- Drives the toothed belt of a robot's base axis from its motor.
- Belt: HTD profile, 5 mm pitch, 15 mm wide. The ratio calls for 32 teeth here.
- Datum: top face of the motor's plate. The belt's middle runs 13 mm above it.
- The plate has a 70.4 mm hole round the shaft. In it the motor's pilot ends 1.5 mm below the datum.
- Motor shaft: 16 mm across, ends 24 mm above the datum. Its 5 mm wide key runs from 8 to 22 mm and stands 2.2 mm above the shaft.
- A casting lies 27 mm above the datum. The driven wheel's axis is 74.7 mm away, and its rim is 67 mm across.
- The slack belt travels in on this pulley and must slide onto the other one sideways.
- Peak torque 5.2 Nm, up to about 5,100 rpm, in a closed dry housing.
- 1,500 needed each year.

At 5.2 Nm the belt pulls 5.2 / 0.0255 = 204 N, which is light work for sintered steel. Pressing forms teeth, flange, hub and keyway together, so only the bore and one thread are finished afterwards. That pays at 1,500 a year.

The toothed part is 16 mm wide for the 15 mm belt. There is one flange, 55 mm across, on the motor side: the belt rests on it during fitting, and the other end stays open. A 3.5 mm hub keeps the flange clear of the plate and brings the belt's middle to 13 mm. The hub's end is level with the plate's top face, and turns free over the plate's hole, 1.5 mm above the motor's pilot. The whole is 21 mm long.

The key carries the torque: 650 N on 13 by 2.2 mm is 23 MPa. An M4 set screw at right angles to it only holds the pulley in place, and sits below the tooth roots.

The part in build123d (millimetres):

```python
"""A1 pinion."""

import math
from dataclasses import dataclass
from build123d import *

def polar(radius, angle, at=(0, 0)):
    return at[0] + radius * math.cos(math.radians(angle)), at[1] + radius * math.sin(math.radians(angle))


def oblong(u0, u1, v0, v1, radius=0):
    return (u0, v0, radius), (u1, v0, radius), (u1, v1, radius), (u0, v1, radius)


CENTRE = (0, 0)
PITCH = {2.5: 0.45, 3: 0.5, 4: 0.7, 5: 0.8, 6: 1.0, 8: 1.25, 10: 1.0, 12: 1.0, 16: 1.5}  # M10 and up: fine threads
COARSE = {10: 1.5}
KEY = {8: (2, 1), 14: (5, 2.3), 16: (5, 2.3), 26: (3, 1), 45: (6, 2)}  # shaft: width of its key, depth in the hub


@dataclass(frozen=True)
class Pulley:
    teeth: int
    pitch: int
    bore: int
    width: float
    rim: float  # diameter of its one flange; a belt's two pulleys have theirs on opposite sides
    hub: float
    hub_length: float
    set_screw: tuple  # size and length

    @property
    def pitch_radius(self):
        return self.teeth * self.pitch / math.tau

    @property
    def radius(self):
        return round(self.pitch_radius - HTD[self.pitch][0], 2)

    @property
    def start(self):
        return self.hub_length + PULLEY_RIM

    @property
    def middle(self):
        return self.start + self.width / 2

    @property
    def length(self):
        return self.start + self.width


HTD, HTD_FLARE = {3: (0.38, 0.91, 1.28, 1.2, 0.3), 5: (0.57, 1.56, 2.16, 1.7, 0.5)}, 7
PULLEY_RIM = 1.5
A1_PINION = Pulley(32, 5, 16, 16, 55, 28, 3.5, (4, 6))


def way(side):
    return 1 if side[0] == "+" else -1


def spot(side, place, level):
    u, v = place
    return Vector({"X": (level, u, v), "Y": (u, level, v), "Z": (u, v, level)}[side[1]])


def corners(outline, inset=0.0):
    """Start, middle and end of each corner's arc, with the outline moved inward by inset."""
    found = []
    for k, (u, v, radius) in enumerate(outline):
        here = Vector(u, v)
        come, go = (here - Vector(*outline[k - 1][:2])).normalized(), (Vector(*outline[(k + 1) % len(outline)][:2]) - here).normalized()
        half = math.atan2(come.cross(go).Z, come.dot(go)) / 2
        inward = Vector(0, 0, 1).cross(come + go).normalized()
        here += inward * (inset / math.cos(half))
        radius = max(radius - inset * math.copysign(1, half), 1) if radius else 0
        leg, rise = radius * abs(math.tan(half)), math.copysign(radius * (1 / math.cos(half) - 1), half)
        found.append([(p.X, p.Y) for p in (here - come * leg, here + inward * rise, here + go * leg)])
    return found


def contour(side, outline, level, inset=0.0):
    arcs = [[spot(side, p, level) for p in arc] for arc in corners(outline, inset)]
    edges = []
    for arc, after in zip(arcs, arcs[1:] + arcs[:1]):
        if (arc[2] - arc[0]).length > 1e-6:
            edges.append(Edge.make_three_point_arc(*arc))
        if (after[0] - arc[2]).length > 1e-6:
            edges.append(Edge.make_line(arc[2], after[0]))
    return Wire(edges)


def slope(angle):
    return math.tan(math.radians(angle))


def prism(side, outline, start, end, inset=0.0, draft=0.0):
    """An outline drawn from one level to another; with draft it narrows on the way."""
    first = contour(side, outline, start, inset)
    if draft:
        return Solid.make_loft([first, contour(side, outline, end, inset + abs(end - start) * slope(draft))], ruled=True)
    return Solid.extrude(Face(first), spot(side, CENTRE, end - start))


def rod(side, place, d, start, end, draft=0.0):
    """A cylinder from one level to another; with draft it narrows on the way."""
    length = abs(end - start)
    plane = Plane(spot(side, place, start), spot(side, (1, 0), 0), spot(side, CENTRE, end - start))
    if draft:
        return Solid.make_cone(d / 2, max(d / 2 - length * slope(draft), 0), length, plane)
    return Solid.make_cylinder(d / 2, length, plane)


def spun(side, place, profile):
    """A profile of (radius, level) revolved about the axis through a place."""
    rim = Wire.make_polygon([spot(side, (place[0] + r, place[1]), level) for r, level in profile])
    return Solid.revolve(Face(rim), 360, Axis(spot(side, place, 0), spot(side, CENTRE, 1)))


@dataclass
class Holes:
    """Holes of one size. kind: drill, sink (flat bottom), tap or ream; a blind tapped or reamed hole is drilled deeper."""
    side: str
    places: list
    d: float
    top: float
    floor: float
    kind: str = "drill"
    blind: bool = False
    unreamed: float = 1
    coarse: bool = False

    @property
    def pitch(self):
        return (COARSE if self.coarse else PITCH)[self.d]

    @property
    def drill(self):
        return round(self.d - self.pitch + 0.01, 1) if self.kind == "tap" else round(self.d - 0.2, 1) if self.kind == "ream" else self.d

    @property
    def overrun(self):
        return self.blind * (2 * self.pitch if self.kind == "tap" else self.unreamed if self.kind == "ream" else 0)

    def solids(self):
        down, r = -way(self.side), self.d / 2
        profile = [(0, self.top), (r, self.top), (r, self.floor), (0, self.floor)]
        if self.blind:
            bottom = self.floor + down * self.overrun
            profile[3:] = [(self.drill / 2, self.floor), (self.drill / 2, bottom), (0, bottom + down * self.drill / 2 * slope(31))]
        return [spun(self.side, place, list(dict.fromkeys(profile))) for place in self.places]


def tapped(side, places, size, top, depth, blind=True):
    return Holes(side, places, size, top, top - way(side) * depth, "tap", blind)


def cut(*solids):
    add(list(solids), mode=Mode.SUBTRACT, clean=False)


def machine(features):
    for feature in features:
        cut(*feature.solids())


def tooth_sketch(pulley):
    """HTD teeth: round-bottomed grooves whose flanks flare into rounded tips."""
    line, root, depth, back, tip = HTD[pulley.pitch]
    bottom, flank = (pulley.radius - depth + root, 0), 90 + HTD_FLARE
    nose = math.degrees(math.asin((root + tip - bottom[0] * math.sin(math.radians(HTD_FLARE))) / (pulley.radius - tip))) + HTD_FLARE
    corner = polar(pulley.radius - tip, nose)
    side = [polar(root, flank, bottom), polar(tip, flank - 180, corner), polar(tip, (flank - 180 + nose) / 2, corner), polar(pulley.radius, nose)]
    with BuildSketch(mode=Mode.PRIVATE) as teeth:
        with BuildLine():
            for k in range(pulley.teeth):
                turn, step = 360 * k / pulley.teeth, 360 / pulley.teeth
                left, right = ([Vector(x, hand * y).rotate(Axis.Z, turn) for x, y in side] for hand in (1, -1))
                ThreePointArc(right[0], polar(pulley.radius - depth, turn), left[0])
                for points in (left, right):
                    Line(*points[:2])
                    ThreePointArc(*points[1:])
                ThreePointArc(left[3], polar(pulley.radius, turn + step / 2), polar(pulley.radius, turn + step - nose))
        make_face()
    return teeth.sketch


def set_screw_hole(pulley):
    """The key carries the torque; a set screw square to it, sunk below the teeth, holds the pulley on its shaft."""
    return tapped("+Y", [(0, pulley.middle)], pulley.set_screw[0], pulley.radius, pulley.radius - pulley.bore / 2 + 0.5, False)


def keyway(shaft, start, end, play=0.0):
    width, depth = KEY[shaft]
    return prism("+Z", oblong(shaft / 2 - 1, shaft / 2 + depth - play, -width / 2, width / 2), start, end)


pulley = A1_PINION

teeth = tooth_sketch(pulley)
with BuildPart() as wheel:
    extrude(Pos(0, 0, pulley.start) * teeth, pulley.width, dir=(0, 0, 1))
    add([rod("+Z", CENTRE, pulley.rim, pulley.hub_length, pulley.start), rod("+Z", CENTRE, pulley.hub, 0, pulley.start)])
    cut(rod("+Z", CENTRE, pulley.bore, 0, pulley.length))
    cut(keyway(pulley.bore, 0, pulley.length))
    machine([set_screw_hole(pulley)])

result = wheel.part
```
